At the open tail of a drone's fuselage, the firewall with the engine is screwed on from behind. This frame, bonded into the shell, receives it. Heights are from the floor, widths from the centre plane.

- Shell inside: about 167 mm wide, widest at 405, from 273 at the belly to 444 at the back.
- Four M4 screws at ±51, height 422, and ±36, height 295. Their nut plates are 14 mm across.
- An M4 thumb screw for the fin at height 427 enters an 18 mm wide block ahead of the frame.
- A generator 56 mm across, centred at 380, stands in the opening. A shelf 104 mm wide, its underside at 313.5, is drawn out through it.
- Engine unit: 3 kg, 100 mm behind, up to 3.8 g.
- Fuel vapour and rain; 60 a year.

The shelf has to leave through this frame, so it can only be a narrow ring. I make the ring 11 mm wide in 6 mm birch plywood, laser-cut. It follows the shell with 0.2 mm for glue at its rear face. The shell widens forward and the edge is cut square, so at the front face the gap is about 0.6 mm at the flanks and 0.9 mm at the back. Thickened epoxy fills it.

That width is too little for a nut plate, and it misses the screws' centres. So each of the four M4 holes gets a round lug of 18 mm, which backs the 14 mm plate all round. At the top a pad 24 mm wide and 26 mm high carries the thumb screw's hole and gives the fin's block a face to be bonded to. It ends 5 mm above the generator.

The loads are mild. At 3.8 g the engine weighs 112 N and tips the firewall with 11 N m. Over the 127 mm between upper and lower screws that is 88 N, or 44 N for each screw of a pair. The propeller's push presses the firewall on to the ring.

Bare birch soaks up fuel vapour and rain, and swells. So before it is bonded in, the frame gets two coats of epoxy on its faces, its inner edge and the walls of its five holes. They are wiped thin in the holes, so that the M4 screws still pass, and sanded matt where something is glued on. The outer edge is sealed by the thickened epoxy that bonds it to the shell.

The part in CadQuery (millimetres):

```python
"""Tail frame, laid on its rear face: x to the left from the centre plane, y up from the floor, z forward."""

import math
import cadquery as cq

BOND = 0.1  # glue line
FACE, LINING, RESIN = 0.4, 0.3, 0.05  # outer cloth of 160 g/m2, inner cloth of 120 g/m2, and the epoxy between two layers
BODY_LAYUP = (FACE, 3, LINING)
BODY_WALL = sum(BODY_LAYUP) + 2 * RESIN
NOSE_Y = 20
TAIL_Y = 1750
NOSE_Z = 359
FUSELAGE = (
    (0, 0, NOSE_Z, NOSE_Z, NOSE_Z, 2, 2, 0),
    (40, 47, 307, 348, 394, 2, 2.1, 0),
    (200, 110, 259, 321, 446, 2, 2.5, 0),
    (500, 169, 205, 318, 521, 2.05, 2.9, 0.02),
    (890, 172, 223, 368, 532, 2.2, 3.3, 0.08),
    (1330, 120, 247, 401, 493, 2.3, 3.2, 0.1),
    (TAIL_Y - NOSE_Y, 86, 270, 405, 446, 2.8, 2.8, 0.06),
)
RIDGE = 0.03  # draft of back and belly from the centre plane
LEFT = 1
RIGHT = -1
THICK_PLY = 6
FIREWALL_Y = 1732
FIN_SOCKET = 18
THUMB_Z = 427
CLEARANCE = {2.2: 2.5, 3: 3.4, 4: 4.5, 5: 5.5, 6: 6.6}  # ISO 273, medium


def fair(rows):
    """A function of the root of the distance from the nose that runs smoothly (a natural cubic spline) through the rows."""
    knots = [math.sqrt(r[0]) for r in rows]
    steps = [b - a for a, b in zip(knots, knots[1:])]
    columns = list(zip(*rows))[1:]
    bends = [[0.0] * len(rows) for _ in columns]
    for v, m in zip(columns, bends):
        for _ in range(40):
            for i, (a, b) in enumerate(zip(steps, steps[1:]), 1):
                m[i] = (6 * ((v[i + 1] - v[i]) / b - (v[i] - v[i - 1]) / a) - a * m[i - 1] - b * m[i + 1]) / (2 * (a + b))

    def at(s):
        i = min(max(sum(k <= s for k in knots) - 1, 0), len(steps) - 1)
        t = (s - knots[i]) / steps[i]
        return [(1 - t) * v[i] + t * v[i + 1] - steps[i] ** 2 * t * (1 - t) * ((2 - t) * m[i] + (1 + t) * m[i + 1]) / 6 for v, m in zip(columns, bends)]

    return at


def station(rows, far, inset=0.0):
    """The row at that distance from the nose, on the surface that lies inset under the outside."""
    s = math.sqrt(far)
    at = fair(rows)
    half, belly, mid, back, *rest = at(s)
    rates = [(b - a) / (0.04 * s) for a, b in zip(at(s - 0.01), at(s + 0.01))]
    under = [inset * math.hypot(1, r) for r in rates]
    return half - under[0], belly + under[1], mid, back - under[3], *rest


def rim_point(row, angle, ridge=RIDGE):
    """x and z on a section: 0 is its left flank, 90 its back."""
    half, belly, mid, back, above, below, lean = row
    c, s = math.cos(math.radians(angle)), math.sin(math.radians(angle))
    high, n = (back - mid, above) if s > 0 else (mid - belly, below)
    r = (abs(c) ** n + abs(s) ** n) ** (-1 / n)
    return (half - lean * high * r * abs(s)) * r * c, mid + (high - ridge * half * r * abs(c)) * r * s


def spline(points):
    return cq.Edge.makeSpline([cq.Vector(*p) for p in points], parameters=list(range(len(points))))


def body_section(y, inset):
    """The fuselage's cross-section as a closed wire, with z as its y."""
    row = station(FUSELAGE, y - NOSE_Y, inset)
    points = [rim_point(row, 9 * j) for j in range(41)]
    return cq.Wire.assembleEdges([spline(points[k : k + 11]) for k in range(0, 40, 10)])


FIREWALL_SCREWS = [(hand * x, z) for x, z in ((51, 422), (36, 295)) for hand in (LEFT, RIGHT)]
TAIL_RING, TAIL_LUG = 15, 9

frame = (
    cq.Workplane("XY")
    .newObject([body_section(FIREWALL_Y, BODY_WALL + 2 * BOND), body_section(FIREWALL_Y, TAIL_RING)])
    .toPending()
    .extrude(THICK_PLY)
)
lugs = cq.Workplane("XY").pushPoints(FIREWALL_SCREWS).circle(TAIL_LUG).extrude(THICK_PLY)
thumb_pad = (
    cq.Workplane("XY")
    .box(FIN_SOCKET + 6, 26, THICK_PLY, centered=(True, True, False))
    .edges("|Z")
    .fillet(4)
    .translate((0, THUMB_Z - 1, 0))
)
holes = (
    cq.Workplane("XY")
    .pushPoints([*FIREWALL_SCREWS, (0, THUMB_Z)])
    .circle(CLEARANCE[4] / 2)
    .extrude(THICK_PLY)
)

former = frame.union(lugs).union(thumb_pad).cut(holes)  # birch plywood, sealed with two coats of epoxy, in the holes too

result = former
```
